Dust must not slip past the filter of our robot vacuum. Where the filter frame stands against the bin's front wall, a gap of about 1.3 mm remains, and this part closes it.

Heights are from the floor and widths from the middle, in mm. The bin's air port is 62 wide, from 53.5 to 59.5. The frame behind it is 90 wide, with an opening 63 wide from 53.5 up to its open top at 61.7. The lid's own seal presses on that top edge. Two small clips on the frame reach through the opening into the port.

The frame slides in from above, often, for cleaning. The fan pulls with up to 3,500 Pa, and the bin may be damp. We need 500,000 a year, stuck to the frame by hand.

The gap varies a little with the draft of both mouldings, so the seal must be soft. I use closed-cell foam sheet 2 thick, as open cells would soak up the damp and let fine dust through. In a gap of 1.3 it is squeezed by a third, which seals without making the frame hard to push in.

The shape is a U. Its opening is 63 wide and starts at 53.5, like the frame's, so foam neither narrows the port nor touches the clips. The top stays open and ends level with the frame at 61.7, where the lid's seal takes over. A closed ring would need a strip of foam across the frame's open top, with nothing behind it.

The legs are 4.5 wide and the foot 4 high. That is enough to stick on by hand and to stay put when the frame slides in.

A flat outline in soft sheet needs only a steel-rule die, a cheap tool that cuts many at each stroke.

The part in CadQuery (millimetres):

```python
"""Filter gasket. It closes the gap between the frame and the bin's air port.
Drawn lying flat: x is the width from the middle, y the height from the floor, z the thickness."""

import cadquery as cq

HEIGHT = 80
AIR_PORT = (31, 53.5, 59.5)
BIN_DECK = 61.7

FILTER_GASKET_T = 2

half, bottom, _ = AIR_PORT
pocket = (
    cq.Workplane("XY", origin=(0, bottom, 0))
    .box(2 * (half + 0.5), HEIGHT - bottom, FILTER_GASKET_T, centered=(True, False, False))
    .edges("|Z")
    .fillet(2)
)
gasket = (
    cq.Workplane("XY", origin=(0, bottom - 4, 0))
    .box(2 * (half + 5), BIN_DECK - (bottom - 4), FILTER_GASKET_T, centered=(True, False, False))
    .cut(pocket)
)

result = gasket
```
